A sliding door is lifted by toothed belts, and this small part grips one belt against a lug on the door's slider. The belt is T5: 5 mm pitch, 10 mm wide, with a 1 mm web and teeth 1.2 mm high that face the clamp. Take the belt's centreline as datum. Two M3 threads in the lug lie 9.5 mm to one side of it, 7.5 mm up and down along the belt. From 5.5 mm on that side the lug's face steps up by 0.9 mm above the belt's back, and the clamp rests there. The belt's other run leaves 28 mm of space. On the robot's right, flat end switches stand nearer: they begin 7 mm above the step, and 3.6 mm to the datum's other side. There a switch flag of 1.5 mm sheet also lies on the clamp's back, under the same screws. If one belt has to do all the work, it pulls with 50 N. The belt must not creep, since a belt at each side keeps the door level. Each robot uses four, so 12,000 are made a year.

To stop creep I use shape, not friction alone: the clamp has the belt's own tooth form. The teeth run straight across the belt, so the whole section can be extruded in 6063 aluminium, sawn into 21 mm lengths and drilled twice. No tooth is machined.

Six teeth over 30 mm share the 50 N, about 8 N each. Their tips rest level with the lug's 0.9 mm step, so the 1 mm web is squeezed by 0.1 mm and no more, however hard the screws are tightened. The grooves are 1.4 mm deep, and the belt's teeth don't bottom in them.

The clamp is 5 mm thick, with 3.6 mm left behind the grooves, and fits easily between the belt's runs. It clears the end switches by 2 mm, so it can't grow much thicker. Its 3.4 mm holes pass 2.8 mm beside the belt's edge.

CAD program (CadQuery, mm):

```python
"""Belt clamp. The belt's centreline lies at x = -2, and the lug's step at y = 0."""

import cadquery as cq

SIDES = (1, -1)  # +z first, then -z
CLEAR = {3: 3.4, 4: 4.5, 5: 5.5, 6: 6.6, 8: 9}  # ISO 273 clearance holes
LUG = (-9, 12)
CLAMP_T, CLAMP_TEETH, CLAMP_SCREW = 5, 6, (7.5, 7.5)
BELT_PITCH = 5
BELT_TOOTH = 1.2


def clamp_section():
    """y runs from the teeth's tips to the clamp's back, z along the belt."""
    half, high = CLAMP_TEETH * BELT_PITCH / 2, BELT_TOOTH + 0.2
    teeth = [(y, (k + 0.5) * BELT_PITCH - half + u) for k in range(CLAMP_TEETH) for y, u in ((high, -1.5), (0, -1), (0, 1), (high, 1.5))]
    return [(CLAMP_T, half), (CLAMP_T, -half), (high, -half), *teeth, (high, half)]


screw_holes = (
    cq.Workplane("XZ")
    .pushPoints([(CLAMP_SCREW[0], s * CLAMP_SCREW[1]) for s in SIDES])
    .circle(CLEAR[3] / 2)
    .extrude(2 * CLAMP_T, both=True)
)

clamp = (
    cq.Workplane("YZ")
    .workplane(offset=LUG[0])
    .polyline(clamp_section())
    .close()
    .extrude(LUG[1] - LUG[0])
    .cut(screw_holes)
)

result = clamp
```
